Needed: the lid of a greased wheel gearbox, which also carries the drive motor. Datum: wheel axis at the joint face; x toward the motor, y up, depth measured away from the gears.
- Wheel bearing 20 × 47 × 14 at x 0, with up to 1,100 N radially; layshaft bearing 10 × 26 × 8 at x 51. Both end flush with the joint face.
- The case's joint face spans x −54 to 136 and y ±48, with 14 mm corners. M5 threads at (−43, ±38), (36, ±41), (127, 0); 5 mm dowels at (−45, −23), (100, 38).
- Motor at x 94.2, its flange at depth 19: centring spigot 50 diameter, 2.5 high; four M5 screws on a 90 mm circle, at 45°. It weighs 3.5 kg and overhangs 157 mm.
- The motor's pinion, 16 mm over its teeth, passes through with the motor.
- The right drive is the left one turned half round, and one design must serve both; 100 a year.

Three axes must agree here: wheel shaft, layshaft and motor. So one solid block holds both bearing seats and the motor's spigot. I mill it from 6061-T6, and cut seats and dowel holes in one set-up so that they line up with the case.

The depth of 19 mm is given. The wheel bearing's seat takes 14.2 of it, including 0.2 mm of end play. A relief 1.5 mm deeper and 38 mm wide keeps the floor off the inner ring and still leaves 3.3 mm of metal. The layshaft's seat is built the same way.

A 22 mm hole lets the 16 mm pinion through, so the motor can come off without opening the gearbox. Its spigot sits in a recess 3 mm deep, and its screws find M5 threads 13 mm deep.

The cover screws' heads sink into counterbores, below the motor's flange. The outline matches the case's joint face. Since the right drive is the left one turned half round, the same hole pattern serves both.

The model, in CadQuery:

```python
"""Gear cover. The wheel axis is at x = y = 0; the joint face lies at z = 91, and depth runs from it toward -z."""

import math
import cadquery as cq

CLEAR = {3: 3.4, 4: 4.5, 5: 5.5, 6: 6.6, 8: 9}  # clearance holes, ISO 273 medium
FIRST_M = 0.8
MOTOR_TEETH = 18
FIRST_TEETH = 90
SECOND_M = 1
LAY_TEETH = 17
OUTPUT_TEETH = 85
LAY_X = SECOND_M * (LAY_TEETH + OUTPUT_TEETH) / 2
MOTOR_X = LAY_X + FIRST_M * (MOTOR_TEETH + FIRST_TEETH) / 2
MOTOR_FACE = 72
SPLIT = 91
CASE_FROM = -54
CASE_TO = 136
CASE_HALF = 48
CASE_R = 14
COVER_SCREWS = [(-43, 38), (-43, -38), (36, 41), (36, -41), (127, 0)]
DOWELS = [(-45, -23), (100, 38)]
MOTOR_PCD = 90
MOTOR_PILOT = 50
MOTOR_SCREWS = [(s * MOTOR_PCD / 8 ** 0.5, t * MOTOR_PCD / 8 ** 0.5) for s in (1, -1) for t in (1, -1)]
WHEEL_BEARING = (20, 28.6, 47, 14)
LAY_BEARING = (10, 15.1, 26, 8)


def tan(angle):
    return math.tan(math.radians(angle))


def level(z):
    return cq.Workplane("XY", origin=(0, 0, z))


def blind(diameter, depth, core, drilled):
    """A blind hole's tool, from the origin toward +z: diameter to depth, then the drill's core to its point."""
    profile = [(0, 0), (diameter / 2, 0), (diameter / 2, depth), (core / 2, depth), (core / 2, drilled), (0, drilled + core / 2 / tan(59))]
    return cq.Workplane("XZ").polyline(profile).close().revolve(360, (0, 0), (0, 1))


SHOULDER_BORE = 38
LAY_RELIEF = 19
RELIEF = 1.5
END_PLAY = 0.2
PINION_HOLE = 22
COUNTERBORE = (9.5, 5.5)
PILOT_DEPTH = 3
COVER_SEATS = [(0, WHEEL_BEARING[2], WHEEL_BEARING[3] + END_PLAY), (LAY_X, LAY_BEARING[2], LAY_BEARING[3] + END_PLAY)]  # x, diameter, depth
COVER_RELIEFS = [(x, diameter, depth + RELIEF) for (x, _, depth), diameter in zip(COVER_SEATS, (SHOULDER_BORE, LAY_RELIEF))]
MOTOR_THREAD = (5, 13, 4.2, 15.5)
COVER_DOWEL = (5.02, 8, 4.8, 10)

face = level(SPLIT)
cover = (
    level(MOTOR_FACE)
    .center((CASE_FROM + CASE_TO) / 2, 0)
    .rect(CASE_TO - CASE_FROM, 2 * CASE_HALF)
    .extrude(SPLIT - MOTOR_FACE)
    .edges("|Z")
    .fillet(CASE_R)
)
for x, diameter, depth in COVER_SEATS + COVER_RELIEFS:
    cover = cover.copyWorkplane(face).pushPoints([(x, 0)]).circle(diameter / 2).cutBlind(-depth)
cover = (
    cover.copyWorkplane(face)
    .pushPoints([(MOTOR_X, 0)])
    .circle(PINION_HOLE / 2)
    .cutThruAll()
    .copyWorkplane(face)
    .pushPoints(COVER_SCREWS)
    .circle(CLEAR[5] / 2)
    .cutThruAll()
    .copyWorkplane(level(MOTOR_FACE))
    .pushPoints(COVER_SCREWS)
    .circle(COUNTERBORE[0] / 2)
    .cutBlind(COUNTERBORE[1])
    .copyWorkplane(level(MOTOR_FACE))
    .pushPoints([(MOTOR_X, 0)])
    .circle(MOTOR_PILOT / 2)
    .cutBlind(PILOT_DEPTH)
)

dowel_hole = blind(*COVER_DOWEL).rotate((0, 0, 0), (1, 0, 0), 180)
for x, y in DOWELS:
    cover = cover.cut(dowel_hole.translate((x, y, SPLIT)))
motor_hole = blind(*MOTOR_THREAD)
for x, y in MOTOR_SCREWS:
    cover = cover.cut(motor_hole.translate((MOTOR_X + x, y, MOTOR_FACE)))

result = cover
```
